- A prober's chuck is lifted by an iron ram that runs between two upright walls on an iron carriage. This is one wall.
- Datum: x outward from the lift's axis, z up from the carriage's top.
- Four roller blocks, each 60 mm wide, at y ±55, z 56.5 and 124.5. Their outer faces lie at x 130, with a 2.6 mm ground spacer before the wall.
- Off-centre probing, at worst 10 kN at the wafer's rim 150 mm out, loads each block with 5.5 kN along x, the upper ones against the lower ones.
- An M16 stop screw at y 0, z 95 reaches in to x 75, into a slot in the ram, whose face there is at x 89. It takes up to 7.5 kN up or down.
- The wall must return to its place after removal.
- One wall also carries a scale reader at y 110, by two M4 screws.
- Room: x 90 to 170, z up to 155.
- Number needed: 40 a year.

Two things load this wall: the blocks bend it outward, and the ram strikes its stop screw.

The blocks' couple is 2 × 5.5 kN × 68 mm = 750 N m. A plate 32.4 mm thick would carry that, but it would flex. A rib 44 mm wide therefore runs in towards the ram. It raises the section's second moment at the foot from 0.6 to 3.0 million mm⁴, and passes between the blocks with 3 mm to spare on each side.

The rib also holds the stop screw to within 1 mm of the ram. The lever is then about 8 mm: 7.5 kN × 8 mm = 60 N m, or 250 MPa in the M16 core. Held only in the plate, the screw would have a 50 mm lever and would bend.

Wall and rib are milled in one piece from iron bar, which expands like the carriage and ram. Three M10 screws from below hold it, and two 8 mm dowels locate it. Block screws are sunk in the outer face.

CAD program (OpenSCAD, mm):

```openscad
// Lift wall.

$fn = 96;
eps = 0.01;

SIDES = [-1, 1];
DOWEL_D = 8;
DOWEL_L = 24;

CARRIAGE_TOP = 695;
RAM_HALF = 85;
GUIDE_H = 45;
SHOULDER_H = 4;
Z_TRAVEL = 20;
Z_RAIL_Y = 55;
Z_RAIL_L = 155;
Z_BLOCK_PITCH = 68;  // two short blocks on each rail take an off-centre touchdown as a couple
SPACER_T = 2.6;
Z_WALL_X = [RAM_HALF + GUIDE_H + SPACER_T, RAM_HALF + GUIDE_H + 35];
Z_WALL_Y = 110;
Z_STOP_Z = 790;
Z_WALL_TOP = CARRIAGE_TOP + 145;
Z_RIB_X = RAM_HALF + SHOULDER_H + 1;
Z_RIB_Y = 22;
Z_RIB_TOP = Z_STOP_Z + 24;

Z_BLOCK_Z = CARRIAGE_TOP + 3 + Z_RAIL_L / 2 + Z_TRAVEL / 2;  // midway between the blocks
Z_BLOCK_SEAT_X = RAM_HALF + GUIDE_H + 26;  // where the heads of the block screws bear
Z_STOP_SEAT_X = Z_RIB_X + 35;

// A hole along x, between two places.
module hole_x(d, from, to) {
    translate([from, 0, 0])
        rotate([0, 90, 0])
            cylinder(d = d, h = to - from);
}

// A thread up from a face, two pitches past the screw's reach, and the core drill three more.
module tap(m, pitch, reach) {
    translate([0, 0, -eps]) {
        cylinder(d = m, h = reach + 2 * pitch + eps);
        cylinder(d = m - pitch, h = reach + 5 * pitch + eps);
    }
}

module wall() {
    translate([Z_WALL_X[0], 0, 0])
        rotate([90, 0, 90])
            linear_extrude(Z_WALL_X[1] - Z_WALL_X[0])
                polygon([
                    [Z_WALL_Y, CARRIAGE_TOP],
                    [Z_WALL_Y, CARRIAGE_TOP + 50],
                    [RAM_HALF + 3, Z_WALL_TOP],
                    [-RAM_HALF - 3, Z_WALL_TOP],
                    [-Z_WALL_Y, CARRIAGE_TOP + 50],
                    [-Z_WALL_Y, CARRIAGE_TOP]
                ]);
}

// Braces the wall, and carries the stop screw right up to the ram.
module rib() {
    translate([Z_RIB_X, -Z_RIB_Y, CARRIAGE_TOP])
        cube([Z_WALL_X[0] - Z_RIB_X + eps, 2 * Z_RIB_Y, Z_RIB_TOP - CARRIAGE_TOP]);
}

// M8 clearance holes, counterbored over the heads.
module block_screws() {
    for (rail = SIDES, side = SIDES, up = SIDES)
        translate([0, rail * Z_RAIL_Y + side * 20, Z_BLOCK_Z + up * Z_BLOCK_PITCH / 2]) {
            hole_x(9, Z_WALL_X[0] - 1, Z_BLOCK_SEAT_X + eps);
            hole_x(14, Z_BLOCK_SEAT_X, Z_WALL_X[1] + 1);
        }
}

// M16 thread through the rib, with room for the head through the wall.
module stop_screw() {
    translate([0, 0, Z_STOP_Z]) {
        hole_x(16, Z_RIB_X - 1, Z_STOP_SEAT_X + eps);
        hole_x(26, Z_STOP_SEAT_X, Z_WALL_X[1] + 1);
    }
}

module wall_screws() {
    for (p = [[Z_WALL_X[1] - 16, -98], [Z_WALL_X[1] - 16, 98], [Z_RIB_X + 16, 0]])
        translate([p[0], p[1], CARRIAGE_TOP])
            tap(10, 1.5, 17);
}

module reader_screws() {
    for (x = [Z_WALL_X[0] + 7, Z_WALL_X[1] - 7])
        translate([x, Z_WALL_Y, CARRIAGE_TOP + 38])
            rotate([90, 0, 0])
                tap(4, 0.7, 8);
}

module dowel_holes() {
    for (s = SIDES)
        translate([Z_WALL_X[1] - 16, s * 50, CARRIAGE_TOP - DOWEL_L / 2 - 2])
            cylinder(d = DOWEL_D, h = DOWEL_L + 4);
}

module lift_wall() {
    // Drawn with x from the lift's axis and z from the floor, then moved:
    // the part's origin lies on the carriage's top at the plate's inner face, which is x 132.6 in the brief.
    translate([-Z_WALL_X[0], 0, -CARRIAGE_TOP])
        difference() {
            union() {
                wall();
                rib();
            }
            block_screws();
            stop_screw();
            wall_screws();
            reader_screws();
            dowel_holes();
        }
}

lift_wall();
```
